The carrier holds one wheel of a cart, and all distances here run outward from its back face along the axle. Two 8 mm suspension pins cross it 50 mm above and below the axle, 8 mm out, between forks with 50.8 mm of clear width; the upper pin also takes a shock absorber's eye, 12 mm wide and 16 mm across. The hub turns in two 20 x 32 x 7 mm bearings, has a flange starting at 68 mm, and puts the tyre's middle at 79 mm, inside a rim with 90 mm of free bore. A gearmotor behind hangs on the hub and passes up to 28 N m through four 12 mm rubber bushes, 10 mm long, at 17 mm either way from the axle; the heads of the M5 screws that hold these to the motor reach out to 15.5 mm. The tyre, of 130 mm radius, brings 190 N upward and 150 N sideways. Mud and damp are normal; 160 are needed a year.

The side load at the tyre sets the shape, because it acts 130 mm below the bearings. A 40 mm snout carries the outer bearing into the rim and puts the two 52 mm apart. The outer one then bears 190 × 70.5/52 + 150 × 130/52 = 633 N.

I mill it from 6061-T6 bar. One 32 mm bore holds both bearings, so they are in line from one set-up. A 2 mm lip at the outer end and a circlip groove at the back take the side thrust.

- **Body:** 50 x 118 x 30 mm, which leaves 0.4 mm a side in the forks.
- **Shock:** a 12.4 mm slot in the top makes a fork round its eye.
- **Motor:** four blind 12 mm pockets, 17 mm deep, hold the bushes. At 24 mm radius each passes 28/(4 × 0.024) = 290 N.

Only 1.2 mm of metal is left between circlip groove and bush pockets. This limits how tightly the bushes may be pressed.

The part in CadQuery (millimetres):

```python
"""Wheel carrier."""

import cadquery as cq

TOWER_HALF = 25
OUTER_Y = 224
PIVOT_RISE = 50
PIVOT_D = 8
CARRIER_Y, CARRIER_T, CARRIER_HALF, MOTOR_SCREWS = 216, 30, 59, 17
SNOUT_D, SNOUT_END = 40, 66  # the carrier reaches into the rim, so that the outer bearing stands near the tyre's middle
TORQUE_BUSH = (12, 10)
EYE_W = 12
WHEEL_BEARING = (20, 32, 7)  # 6804
SLIP = 0.01

CARRIER_LIP, CARRIER_THROAT, EYE_SLOT_Y = 2, 28, PIVOT_RISE - 10
MOTOR_PLACES = [(a * MOTOR_SCREWS, b * MOTOR_SCREWS) for a in (-1, 1) for b in (-1, 1)]
CARRIER_PIVOTS = [(side * PIVOT_RISE, OUTER_Y - CARRIER_Y) for side in (-1, 1)]
BEARING_LEVELS, END_FLOAT = (5, SNOUT_END - CARRIER_LIP - WHEEL_BEARING[2]), 0.3
CIRCLIP, CIRCLIP_GROOVE = (29, 33.7, 1.2), 1.3  # bore, outside and thickness; the groove is that of DIN 472 for a bore of 32
CIRCLIP_Z = BEARING_LEVELS[0] - END_FLOAT - CIRCLIP[2]


def half_section(points):
    """A round piece about z, from its half section (r, z)."""
    return cq.Workplane("XZ").polyline(points).close().revolve(360, (0, 0, 0), (0, 1, 0))


def make_wheel_carrier():
    """z runs outward along the axle from the back face, y is up. The fork on top takes the shock's eye"""
    lip, gap, seat = SNOUT_END - CARRIER_LIP, EYE_W / 2 + 0.2, (WHEEL_BEARING[1] + SLIP) / 2
    slot_y = EYE_SLOT_Y - 4

    eye_slot = (
        cq.Workplane("XY")
        .center(0, slot_y)
        .rect(2 * gap, 2 * (CARRIER_HALF - slot_y))
        .extrude(CARRIER_T)
        .intersect(cq.Workplane("XY").box(2 * TOWER_HALF, 50, CARRIER_T, centered=(True, False, False)).translate((0, slot_y, 0)))
    )
    carrier = (
        cq.Workplane("XY")
        .rect(2 * TOWER_HALF, 2 * CARRIER_HALF)
        .extrude(CARRIER_T)
        .edges("|Z")
        .fillet(4)
        .cut(eye_slot)
    )
    carrier = (
        carrier.edges("|Z")
        .edges(cq.selectors.BoxSelector((-gap - 0.5, slot_y - 0.5, 0), (gap + 0.5, slot_y + 0.5, CARRIER_T)))
        .fillet(5.5)
    )
    carrier = (
        carrier.edges("|Z")
        .edges(cq.selectors.BoxSelector((-gap - 0.5, CARRIER_HALF - 0.5, 0), (gap + 0.5, CARRIER_HALF + 0.5, CARRIER_T)))
        .fillet(1)
    )
    carrier = carrier.union(cq.Workplane("XY").circle(SNOUT_D / 2).extrude(SNOUT_END))

    carrier = carrier.cut(half_section([
        (0, 0), (seat + 0.5, 0), (seat, 0.5), (seat, lip),
        (CARRIER_THROAT / 2, lip), (CARRIER_THROAT / 2, SNOUT_END), (0, SNOUT_END),
    ]))
    carrier = carrier.cut(cq.Workplane("XY", origin=(0, 0, CIRCLIP_Z)).circle(CIRCLIP[1] / 2).extrude(CIRCLIP_GROOVE))

    d, depth = TORQUE_BUSH[0], 17
    bush_bore = half_section([(0, 0), (d / 2 + 0.5, 0), (d / 2, 0.5), (d / 2, depth), (0, depth + 0.3 * d)])
    for x, y in MOTOR_PLACES:
        carrier = carrier.cut(bush_bore.translate((x, y, 0)))

    pivots = (
        cq.Workplane("YZ", origin=(-TOWER_HALF, 0, 0))
        .pushPoints(CARRIER_PIVOTS)
        .circle(PIVOT_D / 2)
        .extrude(2 * TOWER_HALF + 2)
    )
    return carrier.cut(pivots)


result = make_wheel_carrier()
```
